Inside a robot's hollow forearm, twelve M6 x 35 screws clamp a cast-aluminium flange to a reducer. This part goes under their heads, and also carries a thin tube that keeps cables off the turning drive. Yearly need: 400.

- Flange: 10 mm thick, bore Ø60 H7, seat free out to Ø94, yield 165 MPa.
- Screws: 80 mm circle, heads Ø10, about 10 kN each; reducer threads 18 mm deep.
- Way in: from the front, through a 94 mm mouth.
- Cable tube: Ø50 outside, on the same axis. It stands out about 245 mm to the rear, and its free end must run true within 0.2 mm.
- The joint passes 216 N m of twist and, in a crash, 1,400 N m of bending.

The part does two jobs: it protects soft aluminium from the screw heads and holds a long tube on the axis. An M6 head alone would press with 10 kN / 44 mm² = 226 MPa. A steel flange, Ø91 and 10 mm thick, brings the mean pressure down to 120 kN / 3,270 mm² = 37 MPa. Ø91 still covers the heads, which reach out to Ø90, and passes the 94 mm mouth.

A 9 mm pilot in the Ø60 bore centres the ring. The cable tube is bonded into a 50.1 mm bore that runs through pilot and flange, 19 mm in all. Since that is short for a 245 mm overhang, the tube is set true in a fixture while the bond cures.

With 20 mm clamped, 15 mm of each screw is in the reducer. The ring is turned from C45 bar, so pilot, seat and bore can share one axis, and then drilled.

CAD program (CadQuery, mm):

```python
"""J4 load ring; J4 is the robot axis that the reducer turns.
z runs along the axis toward the front: the aluminium flange lies from z = 2 to 12, the ring from z = 3 to 22."""

import cadquery as cq

LEAD_IN = 0.5
CLEAR = {3: 3.4, 4: 4.5, 5: 5.5, 6: 6.6, 8: 9, 10: 11, 12: 13.5}

FIT = 0.03
SW32_OUT_PCD = 80
TUBE_REAR = 12
GUIDE_TUBE = (47, 50)
J4_RING_D, J4_RING_T, J4_RING_PILOT = 91, 10, 60  # a steel ring on a machined seat spreads the preload of the J4 output's screws, and carries the guide tube
J4_RING_TOP, J4_RING_BORE = TUBE_REAR + J4_RING_T, GUIDE_TUBE[1] + 0.1
J4_RING = {
    "outside": [(J4_RING_PILOT - 1, 3), (J4_RING_PILOT - FIT, 3 + LEAD_IN), (J4_RING_PILOT - FIT, TUBE_REAR), (J4_RING_D, TUBE_REAR), (J4_RING_D, J4_RING_TOP)],
    "inside": [(J4_RING_BORE, 3), (J4_RING_BORE, J4_RING_TOP - LEAD_IN), (J4_RING_BORE + 1, J4_RING_TOP)],
}

profile = [(d / 2, z) for d, z in J4_RING["outside"] + J4_RING["inside"][::-1]]

result = (
    cq.Workplane("XZ")
    .polyline(profile)
    .close()
    .revolve(360, (0, 0, 0), (0, 1, 0))
    # screw holes
    .faces(">Z")
    .workplane(origin=(0, 0, J4_RING_TOP))
    .polarArray(SW32_OUT_PCD / 2, 15, 360, 12)
    .hole(CLEAR[6])
)
```
